Two crossbars join the hulls of a survey catamaran, 24 a year in all. Take the decks' top, midway between the hulls, as datum. At each end, 620 mm out, the bar fits over an upright spigot of 35.6 mm diameter that rises from a shoulder at 22 mm to 80 mm, with an 8.5 mm cross hole, running fore and aft, at 58 mm. Lengthwise rails of 32 mm tube meet it 295 mm each side of centre, their axes 153 mm up; an equipment housing stands on it at 86 mm each side. With waves allowed for, each rail presses down with 650 N and each housing support with 70 N. It is always wet with salt.

One bent tube can be both crossbar and legs, with no joint at the corners. A 40 × 2 mm tube has a 36 mm bore, so it slides over the spigot with 0.2 mm all round for epoxy.

The corner sets the material. From the shoulder to the bar's axis there are 131 mm, and the spigot takes 58 mm of that as straight tube. A bend radius of 64 mm leaves 67 mm. It stretches the outer fibre by 20 / 64 = 31%, which annealed 316 bears and hard aluminium does not. It also needs a mandrel, to keep the thin wall from folding.

Taken as resting freely on its feet, the bar sees 650 × 325 + 70 × 534 = 249 N m. Over 2,161 mm³ that is 115 MPa, a little over half of yield. The 8.5 mm holes for the cross bolts are drilled after bending, 36 mm above the tube's ends, so the bend's error does not shift them.

The part in CadQuery (millimetres):

```python
"""Beam: the crossbar with its legs. The origin is on the bar's axis, midway between the hulls and 153 above the decks' top; x runs across the boat, z up."""

import cadquery as cq


def pm(v):
    return (-v, v)


HULL_X = 620
DECK_Z = 740
BEAM_Z, BEAM_D, BEAM_WALL, BEAM_R = DECK_Z + 153, 40, 2, 64
FOOT_T = 8
COLLAR_H = 14
CROSS_BOLT_Z = 50
CROSS_HOLE = 8.5
BEAM_DROP = BEAM_Z - DECK_Z - FOOT_T - COLLAR_H
BEAM_HOLE_Z = CROSS_BOLT_Z - COLLAR_H - BEAM_DROP

BEAM_HOLES = [(x, BEAM_HOLE_Z) for x in pm(HULL_X)]

path = (
    cq.Workplane("XZ")
    .moveTo(-HULL_X, -BEAM_DROP)
    .lineTo(-HULL_X, -BEAM_R)
    .tangentArcPoint((-HULL_X + BEAM_R, 0), relative=False)
    .lineTo(HULL_X - BEAM_R, 0)
    .tangentArcPoint((HULL_X, -BEAM_R), relative=False)
    .lineTo(HULL_X, -BEAM_DROP)
)

beam = (
    cq.Workplane("XY", origin=(-HULL_X, 0, -BEAM_DROP))
    .circle(BEAM_D / 2)
    .circle(BEAM_D / 2 - BEAM_WALL)
    .sweep(path)
)

holes = (
    cq.Workplane("XZ")
    .pushPoints(BEAM_HOLES)
    .circle(CROSS_HOLE / 2)
    .extrude(BEAM_D / 2 + 1, both=True)
)

result = beam.cut(holes)
```
